Between a network controller and its heat sink, 7 W must cross a joint that is never perfectly flat. The controller's metal lid is 25 mm square, and the sink's flat underside overhangs it on every side. Two springs press the sink down with about 21 N in all, and the lid is the only thing that stops it. The joint should take no more than 5 K, in air up to 55 °C. It has to come off with the sink when the card is repaired. The card maker fits 20,000 a year by hand.

A dry metal joint would touch at a few points, and paste is messy to place by hand and to clean off. A soft sheet of ceramic-filled silicone, 3 W/mK, fills the gaps and holds to the sink by its own tack. A plain sheet is just as tacky on its other face, though, and may stay on the lid when the sink comes off. So the pad is cut from sheet with tack on one face only, and that face goes to the sink. The dry face lets go of the lid. A pad put on the wrong way up doesn't hold to the sink, so the fitter notices.

At 24 mm square it stays 0.5 mm inside the lid's edge all round, so slight misplacing does not leave it hanging over. At 0.5 mm thick its resistance is 0.0005 / (3 x 0.000576) = 0.29 K/W, or 2 K at 7 W. Twice the thickness would take 4 K and leave little of the 5 K for imperfect contact. The springs press it with 21 / 576 = 0.04 MPa.

A steel-rule die cuts it from sheet. The outline is plain, with 1 mm corner radii.

CAD program (OpenSCAD, mm):

```openscad
// Thermal pad.

$fn = 96;

pad_w = 24;
pad_t = 0.5;  // tack on the upper face only, which goes to the sink
pad_r = 1;

linear_extrude(pad_t)
    offset(r = pad_r)
        square(pad_w - 2 * pad_r, center = true);
```
